- Seals three motor leads where they leave a speed controller's case, and holds them in place.
- The leads have soft silicone sleeves of 6.3 mm, in a row at 8 mm pitch. They are soldered in afterwards, so it can be threaded on.
- The case's wall is 6 mm thick and split across the row's middle. The closed opening is 25 mm high along the row and 9 mm wide at the split, and each half narrows by 2° a side away from it.
- The two halves are screwed together over it, but stay 2 mm apart. This slit runs on from both sides of the opening, and part of it is left open as a drain. The boards inside and their soldered joints are potted against water.
- It must not pull out when the leads are tugged from outside.
- Rain, dust and hosing; vibration from the motor.
- 160,000 a year.

The case closes on it from both sides, so a soft plug slightly too big for the opening seals round the leads. It can't seal the whole case: water still gets in through the 2 mm slit beside it, and the potting has to keep that off the boards. I mould the plug in TPE with the same 2° flanks, 9.5 mm wide and 25.5 mm high. That leaves 0.2 to 0.25 mm of squeeze on each side.

The three holes start at 6.4 mm for threading and taper to just under the leads' 6.3 mm. The squeeze closes them further. Between the holes and around them stand 1.3 to 1.7 mm of rubber.

A flange 1.5 mm thick lies against the wall's inner face, so a tug from outside pulls it tighter. The body is 7 mm long and stands 1 mm proud of the wall. All of it draws in one direction, so the mould needs no slides.

The part in OpenSCAD (millimetres):

```openscad
// Lead grommet. Threaded on the phase leads before they are soldered in; squeezed between the halves of the case, it grips them.

$fn = 96;

PHASE_PITCH = 8;
ESC_END_WALL = 6;
PHASE_D = 6.3;
DRAFT = 1;

LEAD_NOTCH_W = 9;
LEAD_NOTCH_H = 1.5 * PHASE_PITCH + 0.5;

w = LEAD_NOTCH_W / 2 + 0.25;
h = LEAD_NOTCH_H + 0.25;
eps = 0.01;

module rounded(w, h, r) {
    offset(r = r) square([w - 2 * r, h - 2 * r], center = true);
}

// Widest at the middle, its sides falling away by 2 degrees.
module notch_outline() {
    end_w = w - h * tan(2);
    polygon([
        [end_w, -h], [w, 0], [end_w, h],
        [-end_w, h], [-w, 0], [-end_w, -h]
    ]);
}

// Extrudes a convex outline from z0 to z1, narrowing by the draft as it goes.
module pad(z0, z1, draft) {
    hull() {
        translate([0, 0, z0])
            linear_extrude(eps) children();
        translate([0, 0, z1 - eps])
            linear_extrude(eps)
                offset(delta = -(z1 - z0) * tan(draft)) children();
    }
}

module lead_hole(z0, z1, d, draft) {
    translate([0, 0, z0 - eps])
        cylinder(h = z1 - z0 + 2 * eps, r1 = d / 2, r2 = d / 2 - (z1 - z0) * tan(draft));
}

difference() {
    union() {
        pad(-eps, ESC_END_WALL + 1, 0.5) notch_outline();
        pad(-1.5, 0, DRAFT) rounded(2 * w + 1.5, 2 * h + 3, 1);
    }
    for (k = [-1, 0, 1])
        translate([0, k * PHASE_PITCH, 0])
            lead_hole(-1.5, ESC_END_WALL + 1, PHASE_D + 0.1, 0.5);
}
```
